Needed: the fixed end plate of a small pneumatic slide. It joins a cylinder rod, a guide rail and the mounting shank. Datum: the stroke axis and this plate's front face.

- Rod: ends in a block of 13.92 x 16.92 mm with 4.5 mm corner radii, on the axis, which must not turn. An M8 screw from behind holds it.
- Rail: 25 mm square, corners 1.5 mm, centred 44 mm below the axis, with an M6 thread in its core. It must be free to shift about 0.3 mm each way until its screw is tightened.
- Shank: a 27.92 mm spigot, 1.3 mm long, enters from behind. Its flange has four M5 screws on a 34 mm square, which pass through this plate to washers and nuts on its front face.
- Loads: 480 N push and 415 N pull on the rod, up to 11 N·m from the rail.
- Room: 64 mm below the axis, 30 mm above, 50 mm wide.
- 300 a year.

Everything here has to sit true to one axis, so one 8 mm plate of 6061 carries all the seats. The two in the front face are milled in one set-up. The plate is 45 mm wide and reaches from 22.5 mm above the axis to 58 mm below.

The rod's block sits in a pocket of 14 x 17 mm, 1.5 mm deep, which keys it. Behind it, a 28 mm recess, 1.5 mm deep, centres the shank. That leaves 5 mm of metal under the M8 head.

The rail's pocket is 25.6 mm square and 2 mm deep, so the rail can shift until it is clamped. An M6 screw at 6 N·m gives about 5 kN; over half the rail's width that resists 5,000 × 12.5 mm = 62 N·m, well over 11. Even if the plate were only 6 mm thick right across, 11 N·m would make 11,000/(45 × 6²/6) = 41 MPa.

CAD program (CadQuery, mm):

```python
"""Rear plate, lying on its front face at z = 0. The stroke axis is the z axis, and y points up in the product."""

import cadquery as cq

CLEAR = {3: 3.4, 4: 4.5, 5: 5.5, 6: 6.6, 8: 9}  # ISO 273, medium
BREAK = 0.3  # broken edges and small lead-ins
SIDE = 45  # the plate's width
BOLT_SQUARE, BOLT = 34, 5
ROD_THREAD = 8
PLATE_T, PLATE_CORNER = 8, 3
REAR_PLATE_DROP = 58  # below the stroke axis
SPIGOT_D = 28
SPIGOT_SEAT = 1.5
SPACER_W, SPACER_H, SPACER_R = 14, 17, 4.5  # keyed to rod and plate, so the rod's screw needs no spanner against it
SPACER_SEAT = 1.5
PROFILE_SIDE, PROFILE_R, PROFILE_DROP = 25, 1.5, 44
PROFILE_SCREW = 6
PROFILE_SEAT = 2
PROFILE_FLOAT = 0.6  # its pocket takes any bar within EN 12020-2, and lets the guides line it up before it is tightened
BOLTS = [(i * BOLT_SQUARE / 2, j * BOLT_SQUARE / 2) for j in (1, -1) for i in (-1, 1)]


def cut_pocket(part, y, length, width, radius, depth):
    """Cut a rounded pocket, centred on (0, y), into the front face, with a lead-in."""
    room = (
        cq.Workplane("XY", origin=(0, y, 0))
        .box(length, width, depth, centered=(True, True, False))
        .edges("|Z")
        .fillet(radius)
    )
    rim = cq.selectors.BoxSelector(
        (-length / 2 - 0.5, y - width / 2 - 0.5, -0.1),
        (length / 2 + 0.5, y + width / 2 + 0.5, 0.1),
        boundingbox=True,
    )
    return part.cut(room).edges(rim).chamfer(BREAK)


plate = (
    cq.Workplane("XY", origin=(0, (SIDE / 2 - REAR_PLATE_DROP) / 2, 0))
    .box(SIDE, SIDE / 2 + REAR_PLATE_DROP, PLATE_T, centered=(True, True, False))
    .edges("|Z")
    .chamfer(PLATE_CORNER)
)

profile_pocket = PROFILE_SIDE + PROFILE_FLOAT
plate = cut_pocket(plate, -PROFILE_DROP, profile_pocket, profile_pocket, PROFILE_R, PROFILE_SEAT)
plate = cut_pocket(plate, 0, SPACER_W, SPACER_H, SPACER_R, SPACER_SEAT)

# The spigot's seat
plate = (
    plate.faces(">Z")
    .workplane(origin=(0, 0, PLATE_T))
    .circle(SPIGOT_D / 2)
    .cutBlind(-SPIGOT_SEAT)
    .faces(">Z")
    .edges("%CIRCLE")
    .chamfer(BREAK)
)

# Screw holes
plate = (
    plate.faces(">Z")
    .workplane(origin=(0, 0, PLATE_T))
    .hole(CLEAR[ROD_THREAD])
    .pushPoints(BOLTS)
    .hole(CLEAR[BOLT])
    .pushPoints([(0, -PROFILE_DROP)])
    .hole(CLEAR[PROFILE_SCREW])
)

result = plate
```
